- Supports the push rod that raises and lowers a driven leg of a field robot. The shelf moves with the leg.
- Datum: the leg's vertical axis, x across and y toward the robot's middle.
- It is welded on two upright posts, 25 wide in x and 40 in y, centred at x = ±81.5, y = 173.
- Two lugs for the push rod's pin are welded on top around x = 0, y = 178. They take 3,000 N downward, 3,750 N at peak.
- A travel sensor stands on top at x = −44, y = 173, on a base 24 by 50 mm. Its two M4 threads face down at y = 158 and 188.
- Room: a fixed collar passes at y = 138, so stay beyond 140.
- Wet and dusty; 20 a year.

The plate is a short beam with the push rod at its middle. Between the posts it spans 163 − 25 = 138 mm, and even with free ends the peak gives 3,750 × 0.138 / 4 = 129 N·m. A width of 70 mm and 8 mm of thickness have a modulus of 747 mm³, so the stress is 173 MPa in S235. At 6 mm it would be 308 MPa, beyond yield.

It is laser cut, 188 mm long to end flush with the posts' outer faces. In y it runs from 143 to 213: 5 mm clear of the fixed collar, with room beside the posts for their welds and full support under lugs and sensor.

Two 4.5 mm holes take the sensor's M4 screws from below, which leaves the crowded top side free. They are drilled, and the shelf is painted with the leg after welding.

The model, in OpenSCAD:

```openscad
// Drive shelf.

$fn = 96;

eps = 1;

clear_m4 = 4.5;

stand_y = 173;
shelf_t = 8;
shelf_y = [143, 213];
shelf_r = 3;
wire_x = -44;
wire_holes = 30;
fork_h = 25;
fork_in = 69;
fork_out = fork_in + fork_h;
drive_w = 2 * fork_out;
wire_screws = [for (s = [-1, 1]) [wire_x, stand_y + s * wire_holes / 2]];

module leg_plate(width, ys, t) {
    translate([-width / 2, ys[0], 0])
        linear_extrude(t)
            offset(r = shelf_r)
                offset(delta = -shelf_r)
                    square([width, ys[1] - ys[0]]);
}

// Holes right through a plate of thickness t.
module drill(points, d, t) {
    for (p = points)
        translate([p[0], p[1], -eps])
            cylinder(d = d, h = t + 2 * eps);
}

difference() {
    leg_plate(drive_w, shelf_y, shelf_t);
    drill(wire_screws, clear_m4, shelf_t);
}
```
